Pallet corners will hit the lower front corners of this rental truck, where there is only a 2 mm steel skirt. Protect both corners; 600 pieces a year.

Positions are from the truck's centreline and the front end of the side sill. The skirt's outer face has a short flat from 270 to 297 off centre, turned back 13°, then a corner of radius 128 about a point 93 ahead of the sill and 268 off centre. Behind that it runs nearly straight back and ends 56 ahead of the sill. The sill is 20 thick, from 400 to 420 off centre, and 90 high on the chassis plate. It stands against the outside of the truck's 6 mm side plate, which begins 55 ahead of it. The skirt starts 1 above the chassis plate and comes off for service with whatever is on it. A scanner looks out through a slit that ends 264 off centre, 48 to 72 above the chassis plate.

The guard has to take knocks that would dent the skirt, so it is twice as thick: 4 mm S235, laser-cut as a strip, rolled to the corner and welded to the skirt, with which it comes off.

It begins on the flat, 278 off centre, which leaves the scanner's slit free. It follows the corner closely, but leaves it early and runs back at 8° outward. Its end thus stands 410 to 414 off centre, 1 mm ahead of the sill's end, and only 6 mm of the sill stand proud to catch a passing pallet. Following the skirt would have exposed most of the sill's 20.

The last 111 mm stand free of the skirt, and without backing a push of 500 N at the end bends them for good (235 N/mm² x 89 x 4² / 6 / 111). The end can then fold in by 10 to the side plate and bare 16 of the sill. So a flat bar 15 x 6, 80 high and also of S235, is welded upright to the tail's inside, 5 short of its end and centred on its height. Its front edge stops 1.3 short of the side plate. It lands there before the tail yields, since 500 N would move it by 1.7 (500 x 91² x (3 x 111 - 91) / 6 / 210 000 / 475).

From then on the side plate backs the tail, and a push at the end can bend it for good only at the bar's front edge, 20 mm from the end, which takes 2800 N (235 x 89 x 4² / 6 / 20). A harder knock can still press the bar flat against the side plate. The end then folds in by 4 and bares 10 of the sill.

At 89 high it starts level with the skirt's lower edge and ends level with the sill's top. It has no holes and is the same above and below its middle, so one shape turned over serves both corners.

CAD program (CadQuery, mm):

```python
"""Kick plate. Wraps a corner of the skirt and splays out to the sill's end.

x runs rearward, with the sill's front end at -40; y counts from the truck's centreline, z from the kick plate's middle.
"""

import math
import cadquery as cq


def sin(degrees):
    return math.sin(math.radians(degrees))


def cos(degrees):
    return math.cos(math.radians(degrees))


def tan(degrees):
    return math.tan(math.radians(degrees))


HALF_W, NOSE_X, SEAM_X, SEAM_GAP = 400, -297, -95, 1
FRONT_R, FRONT_ANGLE, CORNER_R, DRAFT = 1200, 13, 130, 3  # plan of the plastic cover above the skirt, whose flanks widen rearward by DRAFT; the skirt's outer face lies 2 inside it
FACET = (HALF_W - FRONT_R * sin(FRONT_ANGLE) - CORNER_R * (cos(DRAFT) - sin(FRONT_ANGLE))
         - tan(DRAFT) * (SEAM_X - NOSE_X - FRONT_R * (1 - cos(FRONT_ANGLE)) - CORNER_R * (cos(FRONT_ANGLE) - sin(DRAFT)))
         ) / (cos(FRONT_ANGLE) - tan(DRAFT) * sin(FRONT_ANGLE))
FRONT_ARC, CORNER_ARC = FRONT_R * math.radians(FRONT_ANGLE), CORNER_R * math.radians(90 - DRAFT - FRONT_ANGLE)
COVER_T = 4
SKIRT_T = 2
KICK_T, KICK_S, KICK_SPLAY = 4, FRONT_ARC + 8, 8
SILL_X = -40
SILL_H = 90
STOP_L, STOP_T, STOP_H, STOP_SETBACK = 15, 6, 80, 5  # flat bar welded inside the tail, short of its end; a knock lands it on the truck's side plate


def plan(s, inset=0):
    """The point s round the body's plan from the nose, moved inward by inset."""
    x, y, angle, left = NOSE_X, 0, 0, abs(s)
    for length, r in ((FRONT_ARC, FRONT_R), (FACET, 0), (CORNER_ARC, CORNER_R), (math.inf, 0)):
        run = min(left, length)
        end = angle + (math.degrees(run / r) if r else 0)
        x += r * (cos(angle) - cos(end)) if r else run * sin(angle)
        y += r * (sin(end) - sin(angle)) if r else run * cos(angle)
        angle, left = end, left - run
    return x + inset * cos(angle), math.copysign(y - inset * sin(angle), s)


corner = FRONT_ARC + FACET
leave = corner + CORNER_R * math.radians(90 - KICK_SPLAY - FRONT_ANGLE)
middle = (corner + leave) / 2
inside, outside = COVER_T - SKIRT_T, COVER_T - SKIRT_T - KICK_T
run = SILL_X - SEAM_GAP - plan(leave, inside)[0]
ends = [(x + run, y + run * tan(KICK_SPLAY)) for x, y in (plan(leave, inside), plan(leave, outside))]

plate = (
    cq.Workplane("XY")
    .moveTo(*plan(KICK_S, inside))
    .lineTo(*plan(corner, inside))
    .threePointArc(plan(middle, inside), plan(leave, inside))
    .lineTo(*ends[0])
    .lineTo(*ends[1])
    .lineTo(*plan(leave, outside))
    .threePointArc(plan(middle, outside), plan(corner, outside))
    .lineTo(*plan(KICK_S, outside))
    .close()
    .extrude((SILL_H - SEAM_GAP) / 2, both=True)
)

stop = (
    cq.Workplane(cq.Plane(origin=(*ends[0], 0), xDir=(cos(KICK_SPLAY), sin(KICK_SPLAY), 0), normal=(0, 0, 1)))
    .center(-STOP_SETBACK - STOP_L / 2, -STOP_T / 2)
    .box(STOP_L, STOP_T, STOP_H)
)

result = plate.union(stop)
```
